Design the handle that unlocks a transceiver module and then serves to pull it out, with up to 12.5 N. Sizes run from its pivot axis: y rearward, z up.

It turns on two 1.25 pins that stand out from cheeks 12.64 apart. The pins' ends are headed over afterwards, with their inner faces 13.68 apart. The pins stand on knuckles of 1.1 radius, filled out forward to y -1.6, that reach inward to x ±4.6; the handle has to swing clear of them. Shut, it leans back 10° against a wall of the nose, 1.52 behind the leaning line through the pivot. Along that line the nose reaches 10.27 from the pivot. A ridge of 0.3 radius, centred at y 1.17, z 10.22, should hold it shut.

Swinging 90° forward and down, it must press two shoe faces, out to x ±4.35, at least 0.6 down. They pass through y -0.47, z 0 and rise forward at 20°; they resist with 3 N. A nose face from (-0.42, 0.80) to (-0.20, 2.12) can stop it open.

Fibre ports at x ±3.125: show that the one at -3.125 sends. Fingernail operation, under 10 N. 50,000 a year.

A folded strip does every job here in one piece: 0.38 stainless 304 from a progressive die, tumbled. It is ordered half hard because the bar springs up to 0.2 over the ridge. That strains it about 6 x 0.38 x 0.2/12.84² = 0.28 %, more than annealed 304 recovers from.

The arms stand 12.84 apart inside, 0.1 clear of each cheek, and their 1.35 eyes turn freely on the pins. From each arm a strip folds inward, about 0.4 clear behind the knuckle, and then forward on the knuckle's inner side to form a cam at x ±3.6 with a 0.2 nose radius. At the cam's root, next to the arm, a step meets the nose at 90°, so the slender cam does not carry the stop load.

The bar is 3 wide. A dimple 0.3 deep drops behind the ridge, and a tab 2.3 wide, bent down 35°, gives the nail a hold. Two pierced arrows show light out and light in.

The model, in CadQuery:

```python
"""Bail. Origin on the pivot, y rearward, z through the middle of the bar; shut, the bail is tilted back 10° from this."""

import cadquery as cq

NOSE_W = 13.7
PORT_PITCH = 6.25
PORTS = (-PORT_PITCH / 2, PORT_PITCH / 2)
EYE_D = 1.35
BAIL_W = 13.6
BAIL_T = 0.38
BAIL_H = 11.05
BAR_L = 3
TAB_W, TAB_ANGLE, TAB_L = 2.3, 35, 1.2
ARROW_W, ARROW_L = 2.5, 1.5
DIMPLE_D = 0.4
DIMPLE_H = 0.3
CAM_X, CAM_BACK, CAM_LOW, CAM_Y, CAM_Z, CAM_R = 3.6, 2, -0.9, -0.5, 0.15, 0.2  # a cam folded in from each arm
HEEL_X, HEEL_Z = 5.4, 0.55  # a step at the root of each cam stops the open bail
CAM_ROOT = CAM_BACK - 2 * BAIL_T
CAM = [(CAM_ROOT - 0.1, CAM_LOW), (0.25, -0.14), (CAM_Y - CAM_R, CAM_Z - CAM_R + 0.02), (CAM_Y - CAM_R, CAM_Z + CAM_R)]
ARM = [(-BAR_L / 2, BAIL_H - 1), (-3, 7.9), (-1.5, -0.9), (-1, -1.4), (0.9, -1.05), (CAM_ROOT, CAM_LOW),
       (CAM_ROOT, HEEL_Z), (BAR_L / 2, BAIL_H - 1)]


def arrow(way):
    base = -way * 0.45 * ARROW_L
    return [(-way * ARROW_W / 2, base), (way * ARROW_W / 2, base), (0, base + way * ARROW_L)]


x, z = BAIL_W / 2, BAIL_H - BAIL_T / 2
bail = (
    cq.Workplane("XZ")
    .polyline([(-x, -2), (-x, BAIL_H), (x, BAIL_H), (x, -2),
               (x - BAIL_T, -2), (x - BAIL_T, BAIL_H - BAIL_T), (BAIL_T - x, BAIL_H - BAIL_T), (BAIL_T - x, -2)])
    .close()
    .extrude(2 * BAR_L, both=True)
    .edges("|Y").edges(">>Z[-2]").fillet(BAIL_T)
    .edges("|Y").edges(">Z").fillet(2 * BAIL_T)
)
side_view = (
    cq.Workplane("YZ")
    .polyline(ARM + [(BAR_L / 2, BAIL_H), (-BAR_L / 2, BAIL_H)])
    .close()
    .moveTo(0, 0)
    .circle(EYE_D / 2)
    .extrude(NOSE_W, both=True)
)
bail = bail.intersect(side_view)

# cams
inner, outer = CAM_X - BAIL_T / 2, CAM_X + BAIL_T / 2
cam = (
    cq.Workplane("XY", origin=(0, 0, CAM_LOW))
    .polyline([(x, CAM_ROOT - BAIL_T), (x, CAM_BACK), (inner, CAM_BACK), (inner, -1),
               (outer, -1), (outer, CAM_BACK - BAIL_T), (x - BAIL_T, CAM_BACK - BAIL_T),
               (x - BAIL_T, CAM_ROOT - BAIL_T)])
    .close()
    .extrude(HEEL_Z - CAM_LOW)
    .edges("|Z").edges(">>Y[-2]").fillet(BAIL_T)
    .edges("|Z").edges(">Y").fillet(2 * BAIL_T)
)
bail = bail.union(cam).union(cam.mirror("YZ"))
cam_profile = (
    cq.Workplane("YZ")
    .polyline(CAM + [(CAM_BACK, CAM_Z + CAM_R), (CAM_BACK, CAM_LOW)])
    .close()
    .extrude(HEEL_X, both=True)
    .edges("|X").edges("<Y")
    .fillet(CAM_R - 0.01)
)
waste = cq.Workplane("YZ").rect(2 * BAR_L, BAR_L).extrude(HEEL_X, both=True).cut(cam_profile)
bail = bail.cut(waste)

# nail tab
bend_r = 1.5 * BAIL_T
bend = (
    cq.Workplane("XZ", origin=(0, -BAR_L / 2, z))
    .rect(TAB_W, BAIL_T)
    .revolve(TAB_ANGLE, (0, -bend_r), (1, -bend_r))
)
tab = (
    cq.Workplane("XY", origin=(0, -BAR_L / 2, z))
    .moveTo(-TAB_W / 2, 0)
    .lineTo(-TAB_W / 2, TAB_W / 2 - TAB_L)
    .threePointArc((0, -TAB_L), (TAB_W / 2, TAB_W / 2 - TAB_L))
    .lineTo(TAB_W / 2, 0)
    .close()
    .extrude(BAIL_T / 2, both=True)
    .rotate((0, -BAR_L / 2, z - bend_r), (1, -BAR_L / 2, z - bend_r), TAB_ANGLE)
)
bail = bail.union(bend).union(tab)

for side, at in zip((-1, 1), PORTS):
    bail = bail.cut(
        cq.Workplane("XY", origin=(at, 0, BAIL_H))
        .polyline(arrow(side))
        .close()
        .extrude(-BAIL_T)
        .edges("|Z")
        .fillet(BAIL_T / 2)
    )

# detent dimple
dimple = cq.Workplane(obj=cq.Solid.makeCone(DIMPLE_D / 2, DIMPLE_D / 2 + DIMPLE_H, DIMPLE_H))
bail = bail.union(dimple.translate((0, 0, BAIL_H - BAIL_T - DIMPLE_H)))
bail = bail.cut(dimple.translate((0, 0, BAIL_H - DIMPLE_H)))

result = bail
```
